Inside a battery robot, one support carries the switchgear between the packs and the electronics. Datum: its front face, the floor, the middle line; left is positive.

- Floor: two M4 studs, 18 ahead, at ±100.
- Front face: contactor, two M4 at -25, heights 50 and 102; fuse block, two M4 at 13 and 87, height 71.
- Main fuse box, upright, base at height 116, 50 behind the face: M4 at ±62, neck of 14 pointing down at -15.
- Small fuse, same height, at -88: M4 at 28 and 62 behind the face, neck of 14 at 45 behind.
- Cables pass to the front at -88, height 90, and -18, height 24, in grommets for a 16 hole.

The packs begin 77 behind the face. The hatch above opens from 31 behind it, and the main and small fuses must be changed through it. The gear weighs about 0.3 kg and gets shaken. The inside is 270 wide and dry. 200 a year.

The main and small fuses must face up under the hatch while the contactor and fuse block face forward, so the piece is a Z: foot, upright and shelf, bent from one 2 mm sheet of 5052. At 0.3 kg of gear, 2 mm is ample and still takes clinch nuts.

The shelf runs 70 back from the upright. That puts both sets of fuses under the hatch and stops 5 short of the packs. The foot reaches 28 ahead of the face and takes the two studs, where a spanner can reach them from the front.

A width of 220 leaves 10 outside each stud. All the gear is screwed from its open side into clinch nuts in 5.4 holes, so nobody has to hold a nut beneath the shelf. The fuse necks pass holes of 15, and the cable holes are 16 for their grommets.

CAD program (CadQuery, mm):

```python
"""Switch panel. A Z of sheet: foot on the floor, upright for contactor and fuse block, shelf for the main fuses and the small logic fuse.
X points forward, Y left, Z up; the front face lies on x = -40, the floor of the robot's tub on z = 34, the middle line on y = 0."""

import cadquery as cq

SIDES = (-1, 1)  # right, left
CLEAR = {3: 3.4, 4: 4.5, 5: 5.5, 6: 6.6}
CLINCH_HOLE = {4: 5.4, 5: 6.4}
TUB_T = 3
TUB_Z = 31  # underside
FLOOR_Z = TUB_Z + TUB_T
PANEL_X, PANEL_W, PANEL_T, PANEL_FOOT, SHELF_Z, SHELF_L = -40, 220, 2, 30, 150, 70  # PANEL_X is its front face
PANEL_STUDS = [(PANEL_X + 18, side * 100) for side in SIDES]
SHELF_X = -90
FUSE_NECK_Y = -15
FUSE_NECK_D = 14
FUSE_BOX_SCREW_Y = 62
LOGIC_FUSE_X, LOGIC_FUSE_Y, LOGIC_FUSE_SCREW_DX = -85, -88, 17
GROMMETS, GROMMET_HOLE = [(LOGIC_FUSE_Y, 124), (FUSE_NECK_Y - 3, 58)], 16
CONTACTOR_Y, CONTACTOR_Z, FUSE_BLOCK_Y, FUSE_BLOCK_Z, CONTACTOR_SCREW_DZ, FUSE_BLOCK_SCREW_DY = -25, 110, 50, 105, 26, 37

SHELF_SCREWS = [(SHELF_X, side * FUSE_BOX_SCREW_Y) for side in SIDES] + [(LOGIC_FUSE_X + way * LOGIC_FUSE_SCREW_DX, LOGIC_FUSE_Y) for way in SIDES]
PANEL_SCREWS = [(CONTACTOR_Y, CONTACTOR_Z + way * CONTACTOR_SCREW_DZ) for way in SIDES] + [(FUSE_BLOCK_Y + way * FUSE_BLOCK_SCREW_DY, FUSE_BLOCK_Z) for way in SIDES]

back, under = PANEL_X - PANEL_T, SHELF_Z - PANEL_T
foot_top = FLOOR_Z + PANEL_T
panel = (
    cq.Workplane("XZ")
    .polyline([
        (back - SHELF_L, under), (back, under), (back, FLOOR_Z), (back + PANEL_FOOT, FLOOR_Z),
        (back + PANEL_FOOT, foot_top), (PANEL_X, foot_top), (PANEL_X, SHELF_Z), (back - SHELF_L, SHELF_Z),
    ])
    .close()
    .extrude(PANEL_W / 2, both=True)
)

# bends have an inside radius of PANEL_T
for x, z, radius in [
        (back, under, PANEL_T),
        (PANEL_X, SHELF_Z, 2 * PANEL_T),
        (PANEL_X, foot_top, PANEL_T),
        (back, FLOOR_Z, 2 * PANEL_T)]:
    panel = panel.edges("|Y").edges(cq.selectors.NearestToPointSelector((x, 0, z))).fillet(radius)

foot = cq.Workplane("XY", origin=(0, 0, foot_top))
shelf = cq.Workplane("XY", origin=(0, 0, SHELF_Z))
front = cq.Workplane("YZ", origin=(PANEL_X, 0, 0))
for plane, d, places in [
        (foot, CLEAR[4], PANEL_STUDS),
        (shelf, FUSE_NECK_D + 1, [(SHELF_X, FUSE_NECK_Y), (LOGIC_FUSE_X, LOGIC_FUSE_Y)]),
        (front, GROMMET_HOLE, GROMMETS),
        (shelf, CLINCH_HOLE[4], SHELF_SCREWS),
        (front, CLINCH_HOLE[4], PANEL_SCREWS)]:
    panel = panel.cut(plane.pushPoints(places).circle(d / 2).extrude(-PANEL_T))

result = panel
```
